Heights here count from the top of a vertical nylon bearing, 8.2 mm long, whose bore narrows from 7.3 to 7.1 mm downward; in it turns the last gear of a robot's side brush drive, at 150 rpm and up to 0.15 N m. A nylon pinion (module 0.5, 10 teeth, shift +0.4) drives it from 16.5 mm away between +0.2 and +3.8 mm and must be slowed 5.6 times, a thrust ring above ends at +3.6 mm and touches out to 5 mm radius, a wheel moulded on the pinion passes over the gear at +3.8 mm (+3.6 mm when it sinks) and reaches to 1.9 mm from the gear's axis, and below, the brush has a 4.5 mm square socket from -8.7 to -10.9 mm and an ST2.2 screw from underneath whose tip reaches -3 mm. Output is 200,000 pieces a year.

One moulding does three jobs: gear, shaft and brush coupling. Acetal slides well on the nylon bearing and pinion, and injection moulding forms all three together.

- The ratio gives 56 teeth of module 0.5. A shift of -0.4 matches the pinion's +0.4 at the given distance. The teeth are 3 mm wide and carry 0.15 N m / 14 mm = 11 N.
- The journal starts at 7.1 mm and tapers like the bore, so it keeps 0.2 mm of clearance. A 9 mm shoulder, 0.2 mm high, takes the thrust and keeps the web off the bearing's face.
- A 4.4 mm square drives the brush. Its shear stress is 150 / (0.208 x 4.4³), about 8.5 N/mm², which acetal carries easily.
- A 3.4 mm core from above thins the thick middle, and a 1.7 mm pilot below it takes the screw.
- The gate sits on the web at 5.9 mm radius, outside the thrust ring's track. But the pinion's wheel passes over it, and when the gear is lifted against the ring and that wheel has sunk, both faces stand at +3.6 mm and a stub on a flat top would rub. So the gate lies in a dimple, 1.8 mm across and 0.5 mm deep, with the stub kept below the face. The web keeps 1.2 mm under it.

The part in build123d (millimetres):

```python
"""Side output gear, with the square that drives the brush. z points up, and the top of the bearing is at z = 18.5."""

from math import acos, cos, degrees, pi, radians, sin, tan
from build123d import *

CUT = Mode.SUBTRACT
O = (0, 0)
DRAFT = 0.6  # on deep walls and ribs
PILOT_22 = 1.7
BACKLASH = 0.1
HUB_Z = 7
SIDE_STAGES, SIDE_SHIFT = [(0.5, 56, 10), (0.4, 72, 10)], 0.4  # 40 to 1
OUTPUT_GEAR_TOP, OUTPUT_GEAR_GATE_R = 21.8, 5.9
SQUARE = 4.4


def polar(r, angle, centre=O):
    return centre[0] + r * cos(radians(angle)), centre[1] + r * sin(radians(angle))


def rect(x0, x1, y0, y1, r=0):
    with BuildSketch() as sketch:
        with Locations(((x0 + x1) / 2, (y0 + y1) / 2)):
            RectangleRounded(abs(x1 - x0), abs(y1 - y0), r) if r else Rectangle(abs(x1 - x0), abs(y1 - y0))
    return sketch.sketch


def centred(w, h, r=0, at=O):
    return rect(at[0] - w / 2, at[0] + w / 2, at[1] - h / 2, at[1] + h / 2, r)


def discs(d, *spots):
    with BuildSketch() as sketch:
        with Locations(*(spots or [O])):
            Circle(d / 2)
    return sketch.sketch


def outline(*corners, r=0):
    """A closed figure; a corner marked "arc" is a point on the arc between its neighbours."""
    rows = zip([corners[-1], *corners], corners, [*corners[1:], corners[0]])
    edges = [Edge.make_three_point_arc(a, b[:2], c) if "arc" in b else Edge.make_line(b, c) for a, b, c in rows if "arc" not in c]
    with BuildSketch() as sketch:
        make_face(edges)
        if r:
            fillet(sketch.vertices(), r)
    return sketch.sketch


def gear(module, teeth, shift=0, phase=0):
    """Involute teeth of 20 degrees. With phase 0 a tooth lies on +x, with 0.5 a gap."""
    pitch = module * teeth / 2
    base, tip, root = pitch * cos(radians(20)), pitch + module * (1 + shift), pitch - module * (1.25 - shift)
    involute = lambda r: degrees(tan(acos(base / r)) - acos(base / r))
    thick = module * (pi / 2 + 2 * shift * tan(radians(20))) - BACKLASH / 2
    half = lambda r: degrees(thick / 2 / pitch) + involute(pitch) - involute(max(r, base))
    start = base if base > root + 0.05 else root
    mid = start + 0.4 * (tip - start)
    corners = []
    for k in range(teeth):
        for way in (-1, 1):
            at = lambda r: polar(r, 360 * (k + phase) / teeth + way * half(r))
            corners += [*([at(root)] if start > root else []), at(start), (*at(mid), "arc"), at(tip)][::-way]
    return outline(*corners)


def prism(sketch, start, end, draft=DRAFT, plane=Plane.XY):
    """The sketch extruded from level start to level end, narrowing by draft on the way."""
    solids = []
    for face in sketch.faces():
        solid = Solid.extrude(face, (0, 0, end - start))
        if draft:
            sides = [side for side in solid.faces() if abs(side.normal_at().Z) < 0.5]
            solid = solid.draft(sides, Plane.XY, draft if end > start else -draft)
        solids.append(plane.offset(start).location * solid)
    return solids[0] if len(solids) == 1 else Part(solids)


def pad(sketch, start, end, draft=DRAFT, plane=Plane.XY):
    add(prism(sketch, start, end, draft, plane).solids())


def pocket(sketch, start, end, draft=DRAFT, plane=Plane.XY):
    add(prism(sketch, start, end, draft, plane).solids(), mode=CUT)


def holes(d, spots, start, end, plane=Plane.XY):
    pocket(discs(d, *spots), start, end, 0, plane)


with BuildPart() as wheel:
    pad(gear(*SIDE_STAGES[0][:2], -SIDE_SHIFT, 0.5), 18.8, OUTPUT_GEAR_TOP, 0)
    pocket(discs(23.6) - discs(11), 18.8, 20.1, 0)
    pocket(discs(1.8, (OUTPUT_GEAR_GATE_R, 0)), OUTPUT_GEAR_TOP, OUTPUT_GEAR_TOP - 0.5, 30)  # sinks the gate's stub, which the pinion's wheel passes over
    pad(discs(9), 18.8, 18.6, 0)
    pad(discs(7.1), 18.6, HUB_Z + 3)
    pad(centred(SQUARE, SQUARE, 0.5), HUB_Z + 3, HUB_Z + 0.6, 0)
    pocket(discs(3.4), OUTPUT_GEAR_TOP, 15.5)
    holes(PILOT_22, [O], HUB_Z, 16)

result = wheel.part
```
